A dividing head's hole plate must turn freely about the worm shaft, or be driven by an idler gear with up to 6 Nm, and this part carries it. Measured outward from the head's side face, the 16.96 mm shaft runs from a 20 mm step at 19.9 mm to a spacer at 106.1 mm, with a 32 mm lock nut between 8 and 18 mm; the idler (28 teeth, module 2, 56 mm centres, 1:1) spans 7 to 23 mm; and the plate, with a 22 mm bore and three M4 screws at 16.5 mm radius, has its back at 85 mm and is 7 mm thick. One sector arm turns on the same 22 mm diameter, under a 40 N spring washer and a cap that must be held at 103 mm; a stop arm leaves 44 mm across between 65 and 75 mm, coolant and chips are constant, and 400 are made yearly.

Gear, bearing and plate seat share one axis, so I make them in one piece: turned from C45, hobbed, hardened against wear, honed in the bore and ground on the spigot.

A 1:1 drive at 56 mm centres gives 28 teeth of module 2. The load on them is 6/0.028 = 214 N. A 35 mm recess in the gear's back clears the lock nut by 1.5 mm all round and leaves 8 mm of steel under the tooth roots.

The 17 mm bore runs 86 mm along the shaft, with 0.2 mm of end play between step and spacer. A 6 mm radial hole takes a ball oiler. The barrel is 42 mm, which passes the stop arm by 1 mm and leaves a broad face for the plate and its three M4 threads.

The 21.96 mm spigot centres plate and sector arm. A circlip groove at its end holds the cap; 2 mm of wall remains under it.

The model, in CadQuery:

```python
"""Plate sleeve."""

from math import acos, cos, degrees, pi, radians, sin, tan
import cadquery as cq


def polar(r, angle):
    return r * cos(radians(angle)), r * sin(radians(angle))


RUN = 0.04
PITCH = {3: 0.5, 4: 0.7, 5: 0.8, 6: 1, 8: 1.25, 10: 1.5, 12: 1.75, 16: 2}  # ISO metric coarse
TAP_DEPTH = {4: 7.5, 5: 9.5, 6: 11, 8: 14, 10: 12.5}
SECTOR_CLIP_D = 21
MODULE, BACKLASH, SPUR_TEETH, SPUR_FROM, SPUR_W = 2, 0.15, 28, 7, 16
SPUR_TIP = MODULE * (SPUR_TEETH + 2)
SLEEVE_BORE = 17
SLEEVE_FLOOR = 20
SLEEVE_D, SPIGOT_D, SLEEVE_END = 42, 22, 106
SLEEVE_OILER = 45
PLATE_BACK = 85
PLATE_SCREW_R = 16.5


def tapped(d):
    depth, drill = TAP_DEPTH[d], d - PITCH[d]
    end = depth + 3 * PITCH[d]
    return (
        cq.Workplane("XZ")
        .polyline([(0, 0), (d / 2, 0), (d / 2, -depth), (drill / 2, -depth), (drill / 2, -end), (0, -end - 0.18 * drill)])
        .close()
        .revolve(360, (0, 0, 0), (0, 1, 0))
    )


def tooth_gap(module, teeth, start, width, pressure=20, backlash=BACKLASH):
    """The involute gap between two teeth, centred on +x."""
    r = module * teeth / 2
    alpha = radians(pressure)
    base, root, top = r * cos(alpha), r - 1.25 * module, r + 1.1 * module

    def half(radius):
        a = acos(min(base / radius, 1))
        return degrees(pi / 2 / teeth + backlash / 2 / r - tan(alpha) + alpha + tan(a) - a)

    radii = [base + (top - base) * k / 4 for k in range(5)]
    upper = [polar(q, half(q)) for q in radii]
    lower = [polar(q, -half(q)) for q in reversed(radii)]
    return (
        cq.Workplane("XY", origin=(0, 0, start))
        .moveTo(*polar(root, half(base)))
        .lineTo(*upper[0])
        .spline(upper[1:], includeCurrent=True)
        .threePointArc((top, 0), lower[0])
        .spline(lower[1:], includeCurrent=True)
        .lineTo(*polar(root, -half(base)))
        .threePointArc((root, 0), polar(root, half(base)))
        .close()
        .extrude(width)
    )


spigot_r = (SPIGOT_D - RUN) / 2
sleeve = (
    cq.Workplane("XZ")
    .polyline([
        (SLEEVE_BORE / 2, SLEEVE_FLOOR),
        (35 / 2, SLEEVE_FLOOR),
        (35 / 2, SPUR_FROM),
        (SPUR_TIP / 2 - 0.5, SPUR_FROM),
        (SPUR_TIP / 2, SPUR_FROM + 0.5),
        (SPUR_TIP / 2, SPUR_FROM + SPUR_W),
        (SLEEVE_D / 2, SPUR_FROM + SPUR_W),
        (SLEEVE_D / 2, PLATE_BACK),
        (spigot_r, PLATE_BACK),
        (spigot_r, SLEEVE_END - 3.1),
        (SECTOR_CLIP_D / 2, SLEEVE_END - 3.1),
        (SECTOR_CLIP_D / 2, SLEEVE_END - 1.8),
        (spigot_r, SLEEVE_END - 1.8),
        (spigot_r, SLEEVE_END - 0.3),
        (spigot_r - 0.3, SLEEVE_END),
        (SLEEVE_BORE / 2, SLEEVE_END),
    ])
    .close()
    .revolve(360, (0, 0, 0), (0, 1, 0))
)
sleeve = (
    sleeve.edges("%CIRCLE")
    .filter(lambda e: abs(2 * e.radius() - SLEEVE_D) < 0.1)
    .sort(lambda e: e.Center().z)[0]
    .fillet(2)
)

# midway between two gaps a tooth stands on +x
gaps = (
    cq.Workplane("XY")
    .polarArray(0, 180 / SPUR_TEETH, 360, SPUR_TEETH)
    .eachpoint(tooth_gap(MODULE, SPUR_TEETH, SPUR_FROM, SPUR_W), useLocalCoordinates=True)
)
sleeve = sleeve.cut(gaps)

screws = (
    cq.Workplane("XY", origin=(0, 0, PLATE_BACK))
    .polarArray(PLATE_SCREW_R, 0, 360, 3)
    .eachpoint(tapped(4), useLocalCoordinates=True)
)
sleeve = sleeve.cut(screws)

oiler = cq.Workplane("YZ", origin=(0, 0, SLEEVE_OILER)).circle(6 / 2).extrude(SLEEVE_D)
sleeve = sleeve.cut(oiler)

result = sleeve
```
